- Carries one wiper spindle, joins it to a frame tube and takes a body mount.
- Datum: spindle axis = z; z = 0 at the lever's end. The lever turns just below that plane.
- End faces at z = 0 and 54 mm, for washers 20 and 18 mm across.
- Inside: two bushes 14 mm across and 12 mm long; at the top a 12 × 1.5 mm O-ring on the 11.95 mm journal.
- Tube, 17 mm bore: its axis meets the spindle's at z = 30 and slopes 39.5° toward the lever's end. The tube starts 29.5 mm along it and will be dented on to this part.
- Mount on the opposite side, 42 mm from the spindle: a 20 mm groove, 4 mm wide, from z = 39, between 29 mm flanges. It is pushed in sideways.
- Load: 1500 N across the spindle at z = −14.
- Rain, salt; light weight counts; 20,000 a year.

Barrel, tube joint and mount seat point three ways, which suits one pressure die casting in aluminium A380, reamed afterwards.

The bushes sit at the ends of the bore, each against a step to 13 mm. Their centres are 39.8 mm apart, so the load puts 1500 × 59.7 / 39.8 = 2250 N on the lower one. Above the upper bush, a 14.6 mm gland squeezes the O-ring by about 12 %; a flared lead-in helps it enter. The barrel is 20.5 mm across, which leaves at least 3.1 mm round the bushes.

The 16.7 mm spigot fills the tube's first 35 mm. A recess on each face takes the dents. Its pockets are only 5 mm wide, because thick flanges must carry the moment at its root, up to 1500 N × 34 mm = 51 N m. That is estimated at 150 MPa, close to the 160 MPa yield, and is the weak spot.

The ear is a fork with a 20 mm seat and a 17 mm mouth, so the mount snaps in and stays.

CAD program (FreeCAD, mm):

```python
"""Driver housing. Bored from the lever's end: bush seat, step, bush seat, and the O-ring's gland with its lead-in."""

import math
import FreeCAD as App
import Part
from FreeCAD import Vector

SPIGOT, BARREL, REACH, SEAT = 39.5, 54, 42, 39
TUBE_D = 20
TUBE_WALL = 1.5
BORE_R = TUBE_D / 2 - TUBE_WALL
SPIGOT_R = BORE_R - 0.15
BARREL_D, DRAFT, CORE_DRAFT, CAST_R = 20.5, 1.5, 3, 0.8
SPIGOT_Z, SPIGOT_ROOT = 30, 29.5
SPIGOT_L, POCKET_W, POCKETS = 35, 5, [(0.5, 4), (7, 27.5), (31, 35.5)]  # narrow, so that thick flanges carry the moment of the load on the spindle
RECESS_FROM, RECESS_TO, RECESS_W, RECESS_FLOOR = 5.9, 28.9, 10.8, 5.5  # the dents lock in this shallow recess
NECK_W, NECK_END, NECK_KNEE, KNEE_OUT, RIB, WEB = 18, 11.5, 21, 10.5, 2.8, 3
EAR_W, EAR_TIP, EAR_TIP_W, EAR_DEEP, EAR_NOSE, GUSSET_Z = 34, 12.5, 29, 7.5, 2.5, 10
EAR_T, EAR_WALL, EAR_HOLE, EAR_MOUTH, HOLLOW_W = 4, 2.25, 20, 17, 17
BUSH_D = 14
BUSH_L = 12
STEP_D = 13
GLAND_D = 14.6
GLAND_L = 2.2
LEAD_IN = 0.6
LEAD_ANGLE = 30

rim, tip, knee = SEAT + EAR_DEEP, REACH + EAR_TIP, REACH - EAR_W / 2

# frames with z towards -Y: one with y up, one with x along the spigot
upright = App.Placement(Vector(0, 0, 0), App.Rotation(Vector(1, 0, 0), 90))
on_spigot = App.Placement(Vector(0, 0, SPIGOT_Z), App.Rotation(Vector(0, 1, 0), SPIGOT)) * upright


def tan(degrees):
    return math.tan(math.radians(degrees))


def level(z):
    return App.Placement(Vector(0, 0, z), App.Rotation())


def mirrored(shape):
    """The shape's mirror image across the XZ plane."""
    # mirror() applies a shape's own Placement twice; a compound around it has none
    return Part.Compound([shape]).mirror(Vector(0, 0, 0), Vector(0, 1, 0))


def rectangle(start, end, width, *radius):
    return [(start, -width / 2, *radius), (end, -width / 2, *radius),
            (end, width / 2, *radius), (start, width / 2, *radius)]


def outline(corners, inset=0):
    """A wire from anticlockwise corners (x, y) or (x, y, radius), drawn in by inset."""
    points = [Vector(c[0], c[1], 0) for c in corners]
    bends = []
    for i, (_, _, *radius) in enumerate(corners):
        before = (points[i] - points[i - 1]).normalize()
        after = (points[(i + 1) % len(points)] - points[i]).normalize()
        turn = math.atan2(before.cross(after).z, before.dot(after))
        inward = Vector(-before.y - after.y, before.x + after.x, 0)
        corner = points[i] + inward * (inset / (1 + before.dot(after)))
        if radius:
            r = radius[0] - (inset if turn > 0 else -inset)
            length = r * math.tan(abs(turn) / 2)
            middle = corner + (after - before).normalize() * (r / math.cos(turn / 2) - r)
            bends.append((corner - before * length, middle, corner + after * length))
        else:
            bends.append((corner,))
    edges = []
    for i, bend in enumerate(bends):
        edges.append(Part.LineSegment(bends[i - 1][-1], bend[0]).toShape())
        if len(bend) == 3:
            edges.append(Part.Arc(*bend).toShape())
    return Part.Wire(edges)


def drafted(corners, height, draft, frame, inset=0):
    """A solid on an outline, which narrows with a positive draft."""
    end = outline(corners, inset + abs(height) * tan(draft))
    end.translate(Vector(0, 0, height))
    solid = Part.makeLoft([outline(corners, inset), end], True, True)
    solid.Placement = frame
    return solid


def turned(profile, axis, frame):
    """A solid of revolution from points (x, y) of the frame."""
    points = [Vector(x, y, 0) for x, y in profile]
    solid = Part.Face(Part.makePolygon(points + points[:1])).revolve(Vector(0, 0, 0), axis, 360)
    solid.Placement = frame
    return solid


def spigot_core(corners, floor, height, inset=0):
    """A core for one face of the arm, rounded at its corners and around its floor."""
    rounded = [(x, y, inset + CAST_R + 0.2) for x, y in corners]
    core = drafted(rounded, height, -CORE_DRAFT, App.Placement(), inset)
    core = core.makeFillet(CAST_R, [e for e in core.Edges if e.CenterOfMass.z < 0.1])
    core.Placement = on_spigot * level(floor)
    return core


def ear_cores():
    """What is cored out of the ear: the hollow of the gusset, the recess for the mount and the fork."""
    length = knee - BARREL_D / 2 - 0.5
    floor, rise = SEAT + EAR_T, SEAT - GUSSET_Z
    triangle = [(-2 * knee, floor + rise), (0, floor - rise), (0, floor + rise), (-2 * knee, floor + rise)]
    above_gusset = Part.Face(Part.makePolygon([Vector(x, HOLLOW_W, z) for x, z in triangle]))
    above_gusset = above_gusset.extrude(Vector(0, -2 * HOLLOW_W, 0))
    hollow = drafted(rectangle(-knee, -knee + length, HOLLOW_W, 2), GUSSET_Z - rim, DRAFT, level(rim))
    cores = hollow.common(above_gusset)
    recess = (rim, EAR_DEEP - EAR_T, EAR_W - 2 * EAR_WALL, EAR_TIP_W - 2 * EAR_WALL)
    fork = (SEAT + EAR_T, EAR_T, EAR_HOLE, EAR_MOUTH)
    for z, deep, d, mouth in (recess, fork):
        hole = Part.makeCone(d / 2 - deep * tan(DRAFT), d / 2, deep, Vector(-REACH, 0, z - deep))
        slot = drafted(rectangle(-tip - EAR_TIP, -tip + EAR_TIP, mouth), -deep, DRAFT, level(z))
        cores = cores.fuse(slot.fuse(hole))
    return cores


def make_casting():
    """A housing before it is bored."""
    # forked ear with its gusset
    half = [(0, BARREL_D / 2 - 0.2), (-REACH, EAR_W / 2 + 0.5, 20), (-tip - 1, EAR_TIP_W / 2)]
    plan = outline(half + [(x, -y, *radius) for x, y, *radius in reversed(half)])
    profile = [(0, GUSSET_Z), (0, BARREL), (-tip, BARREL),
               (-tip, SEAT + EAR_NOSE, 1.5), (-REACH, SEAT), (-knee, SEAT, 2)]
    ear = drafted(profile, EAR_W, DRAFT, upright).common(Part.Face(plan).extrude(Vector(0, 0, rim)))
    gusset_edges = [
        e for e in ear.Edges
        if e.CenterOfMass.z < SEAT - 3 and abs(e.CenterOfMass.y) > BARREL_D / 2 and e.CenterOfMass.x < -1
    ]
    ear = ear.makeFillet(CAST_R, gusset_edges)
    ear = ear.fuse(mirrored(ear)).cut(ear_cores())

    # neck, drawn with x along the spigot
    angle = math.radians(SPIGOT)
    low = -(SPIGOT_ROOT * math.sin(angle) + NECK_END / 2 * math.cos(angle)) * math.cos(angle)
    neck = [(-low * tan(SPIGOT), low), (SPIGOT_ROOT, -NECK_END / 2), (SPIGOT_ROOT, NECK_END / 2),
            (NECK_KNEE, KNEE_OUT), (-KNEE_OUT * tan(SPIGOT), KNEE_OUT)]
    arm = drafted(neck, NECK_W / 2, DRAFT, on_spigot)
    arm = arm.fuse(mirrored(arm))

    # spigot with a pointed nose
    nose = SPIGOT_L + (SPIGOT_R - 1) * tan(SPIGOT)
    spigot = [(-RIB, 0), (nose, 0), (nose, 1), (SPIGOT_L, SPIGOT_R), (-1, SPIGOT_R)]
    arm = arm.fuse(turned([(SPIGOT_ROOT + x, y) for x, y in spigot], Vector(1, 0, 0), on_spigot))

    # recess for the dents, on both faces
    dents = rectangle(SPIGOT_ROOT + RECESS_FROM, SPIGOT_ROOT + RECESS_TO, RECESS_W)
    recess = spigot_core(dents, RECESS_FLOOR, SPIGOT_R)
    arm = arm.cut(recess).cut(mirrored(recess))

    # pockets on both faces: two between the neck's ribs, three along the spigot
    middle = RIB / 2 * tan(SPIGOT)
    above = [(middle, -RIB / 2), (SPIGOT_ROOT, -RIB / 2)] + neck[2:]
    below = neck[:2] + [(SPIGOT_ROOT, RIB / 2), (-middle, RIB / 2)]
    pockets = [spigot_core(corners, WEB / 2, NECK_W / 2, RIB) for corners in (above, below)]
    for start, end in POCKETS:
        floor = rectangle(SPIGOT_ROOT + start, SPIGOT_ROOT + end, POCKET_W)
        pockets.append(spigot_core(floor, WEB / 2, NECK_W / 2))
    for pocket in pockets:
        arm = arm.cut(pocket).cut(mirrored(pocket))

    # barrel
    top = BARREL_D / 2 - (BARREL - rim) * tan(DRAFT)
    barrel = turned(
        [(0, 0), (BARREL_D / 2, 0), (BARREL_D / 2, rim), (top, BARREL), (0, BARREL)], Vector(0, 1, 0), upright
    )
    return barrel.fuse(ear).fuse(arm)


gland = BARREL - GLAND_L
bore = [(BUSH_D, 0), (BUSH_D, BUSH_L), (STEP_D, BUSH_L), (STEP_D, gland - BUSH_L), (BUSH_D, gland - BUSH_L), (BUSH_D, gland),
        (GLAND_D, gland), (GLAND_D, BARREL - LEAD_IN), (GLAND_D + 2 * LEAD_IN * tan(LEAD_ANGLE), BARREL)]
housing = make_casting().cut(
    turned([(0, 0), *[(d / 2, z) for d, z in bore], (0, BARREL)], Vector(0, 1, 0), upright)
)

result = housing.removeSplitter()
Part.show(result)
```
